Camera gimbals built from 25 mm tubes need many small joints, and this is the removable half of one. It closes on a fixed half that has M3 threads 16 mm either side of the tube's axis; in some joints a flat plate lies 15 mm from the axis on this half's side. Screw heads are 5.7 mm across, and each screw pulls 670 N. A hard landing tries to turn the tube in the joint with 3 N m. Every gram counts, since the motors swing these joints about. Yearly quantity: 1,360.

Grip comes first: two screws press with 1,340 N, and with friction of 0.2 on both sides of a 25 mm tube the joint slips at about 6.7 N m, twice the load.

The metal only has to follow the force, so I reduce the block to a 2 mm ring over the tube between two pillars. The pillars are 6 x 6 mm, just enough to seat the screw heads, and reach 15 mm from the axis to meet a plate. The ring stops 0.5 mm lower. This takes about a fifth off a solid block.

It is milled from 6061 aluminium. The nooks between ring and pillars have 1.6 mm radii for a 3 mm cutter, and a jig places the 3.2 mm holes. The parting face stays 0.5 mm off the axis so that the joint can tighten.

CAD program (build123d, mm):

```python
"""Plain clamp."""

import math
from build123d import *

TUBE_D = 25
TUBE_R = TUBE_D / 2
M3_FREE = 3.2
CLAMP_SCREWS, CLAMP_GAP = 32, 1
CLAMP_W, CLAMP_H, CLAMP_T = 38, 15, 6
CLAMP_PILLAR, CLAMP_RING_R, CLAMP_NOOK_R = 6, 14.5, 1.6


def polar(r, angle, across=0):
    """The point r out along a direction, and so far to its left."""
    c, s = math.cos(math.radians(angle)), math.sin(math.radians(angle))
    return (r * c - across * s, r * s + across * c)


def either_side(apart):
    return (-apart / 2, apart / 2)


def clamp_holes(stations, angle=0):
    """The screws of clamps that stand at these stations along a tube."""
    return [polar(r, angle, side) for r in stations for side in either_side(CLAMP_SCREWS)]


def drill(points, d=M3_FREE):
    """Holes along Z, right through the piece that is being built."""
    with Locations(*points):
        Hole(d / 2)


def gimbal_clamp(*holes):
    """Half a clamp, a thin ring between two pillars; the tube lies along X."""
    with BuildPart() as clamp:
        with BuildSketch(Plane.YZ) as face:
            Circle(CLAMP_RING_R)
            with GridLocations(CLAMP_W - CLAMP_PILLAR, 1, 2, 1):
                Rectangle(CLAMP_PILLAR, 2 * CLAMP_H)
            fillet([v for v in face.vertices() if 1 < v.Y < CLAMP_H - 1], CLAMP_NOOK_R)
            Circle(TUBE_R, mode=Mode.SUBTRACT)
            with Locations((0, CLAMP_GAP / 2)):
                Rectangle(2 * CLAMP_W, 2 * CLAMP_H, align=(Align.CENTER, Align.MAX), mode=Mode.SUBTRACT)
        extrude(amount=CLAMP_T / 2, both=True)
        for at, d in zip(clamp_holes([0]), holes):
            drill([at], d)
    return clamp.part


result = gimbal_clamp(M3_FREE, M3_FREE)
```
